- Carries a brushed motor's rotor and, in the water above it, a propeller.
- Datum: underside of the lower bearing; heights in mm.
- Bearings, bore 8: 0 to 7 and 90.3 to 97.3. Thrust is downward, on the lower one. The motor's closed floor lies 1.1 below the datum.
- Commutator, bore 10: 9 to 24.5.
- Lamination stack, bore 11: 33.5 to 69.5. The winding above leaves a 14 mm opening up to 76.5.
- Two 8 mm lip seals: 99 to 113; then a throat of 8.5 up to 115.5.
- Propeller hub: 6 mm bore with a flat, 5.28 across, from 121; its end web, with a 3.4 hole, rests at 132.7.
- 2,800 rpm, peak 0.4 N m, chlorinated water above the seals.
- 20,000 a year.

The diameters must step so that each part reaches its seat from one end. Stack and commutator come on from below, over 10.97 and 10.03 seats. A 12.7 collar stops the stack and, at its other end, the upper bearing; it still fits inside the winding's opening. A short straight knurl, 11.08 across, grips the stack over its last part, so most of the fit stays easy.

The upper end stands in pool water, so I turn it from 316 stainless. That steel is too soft for lips at 1.2 m/s with grit about, so the seal track gets 0.02 of hard chrome. It finishes at 7.96, just small enough for the bearing to pass. Journals are ground to 8.005 for a light press.

A 20 degree cone leads the lips on from the 5.9 head. The head's flat drives the propeller, and a blind M3 thread holds it.

The model, in CadQuery:

```python
"""Pump shaft.

Its foot is at z = 0, so the brief's datum, the underside of the lower bearing, is at z = 0.5.
SHAFT_FOOT, STACK_Z, HEAD_Z and their like are heights from the housing's underside, 25.5 below that datum.
"""

from math import radians, tan
import cadquery as cq

LEAD_ANGLE = 20
TUB_H = 88
BOSS_CEILING = 24
BEARING_SHOULDER = 12
PUMP_BEARING = (22, 7, 12.5, 4)  # 608: outside, width, inner ring and ball
JOURNAL_D = 8.005
TRACK_D = 7.92
SHAFT_FOOT, LOWER_SHOULDER, SHAFT_COLLAR_D = 25, 32.5, 12.7
CORE_D, CORE_PLAY, KNURL_RISE, KNURL_Z = 11, 0.03, 0.08, (80, 92)  # the stack slides on and is driven over a short knurl up to the collar
HEAD_D, HEAD_FLAT, HEAD_Z, SHAFT_TOP = 6, 5.2, 146, 158.2
STACK_Z = (59, 95)
WINDING_Z = (50, 102)
COMMUTATOR_BORE = 10
COMMUTATOR_FIT = 0.03
WAVE_H = 1.2
END_TAP, END_DRILL, CENTRE_D = 9, 11.5, 3.3  # depths of thread and drill for the M3 in the head, and the width of the centre hole in the foot
NOSE_Z = TUB_H + BOSS_CEILING
UPPER_SHOULDER = NOSE_Z + BEARING_SHOULDER - WAVE_H - PUMP_BEARING[1]
TRACK_Z = NOSE_Z + BEARING_SHOULDER


def rise(run, angle):
    return run * tan(radians(angle))


def turned(points):
    """A solid of revolution about Z from (radius, height) points."""
    return cq.Workplane("XZ").polyline(points).close().revolve(360, (0, 0), (0, 1))


def end_thread(top):
    """The blind M3 hole in a shaft's end."""
    return turned([(0, top), (1.7, top), (1.5, top - 0.35), (1.5, top - END_TAP), (1.25, top - END_TAP), (1.25, top - END_DRILL), (0, top - END_DRILL - 0.75)])


def pump_shaft_profile():
    """From the foot: journal, commutator seat, stack seat, collar, journal, seal track, lead-in for the lips, head."""
    r, seat, core, collar = JOURNAL_D / 2, (COMMUTATOR_BORE + COMMUTATOR_FIT) / 2, (CORE_D - CORE_PLAY) / 2, SHAFT_COLLAR_D / 2
    track, head = TRACK_D / 2, HEAD_D / 2 - 0.05
    return [(u, z - SHAFT_FOOT) for u, z in [
        (r - 0.5, SHAFT_FOOT), (r, SHAFT_FOOT + 0.5), (r, LOWER_SHOULDER), (seat - 0.15, LOWER_SHOULDER), (seat, LOWER_SHOULDER + 0.6), (seat, WINDING_Z[0]),
        (core - 0.15, WINDING_Z[0]), (core, WINDING_Z[0] + 0.6), (core, STACK_Z[1]), (collar, STACK_Z[1]), (collar, UPPER_SHOULDER - 0.5), (collar - 0.5, UPPER_SHOULDER), (r, UPPER_SHOULDER),
        (r, TRACK_Z - 0.5), (track, TRACK_Z), (track, HEAD_Z - (track - head) / rise(1, LEAD_ANGLE)), (head, HEAD_Z), (head, SHAFT_TOP - 0.3), (head - 0.3, SHAFT_TOP)]]


top = SHAFT_TOP - SHAFT_FOOT

# straight knurl
knurl = (
    cq.Workplane("XY", origin=(0, 0, KNURL_Z[0] - SHAFT_FOOT))
    .circle((CORE_D + KNURL_RISE) / 2)
    .extrude(KNURL_Z[1] - KNURL_Z[0])
)

centre_depth = CENTRE_D / 2 / rise(1, 30) - 0.01
centre = cq.Workplane(obj=cq.Solid.makeCone(CENTRE_D / 2, CENTRE_D / 2 - rise(centre_depth, 30), centre_depth))

flat = (
    cq.Workplane("XY")
    .box(HEAD_D, 2 * HEAD_D, top, centered=(False, True, False))
    .translate((HEAD_FLAT - HEAD_D / 2, 0, HEAD_Z - SHAFT_FOOT + 0.5))
)

result = (
    turned([(0, 0), *pump_shaft_profile(), (0, top)])
    .union(knurl)
    .cut(centre)
    .cut(flat)
    .cut(end_thread(top))
)
```
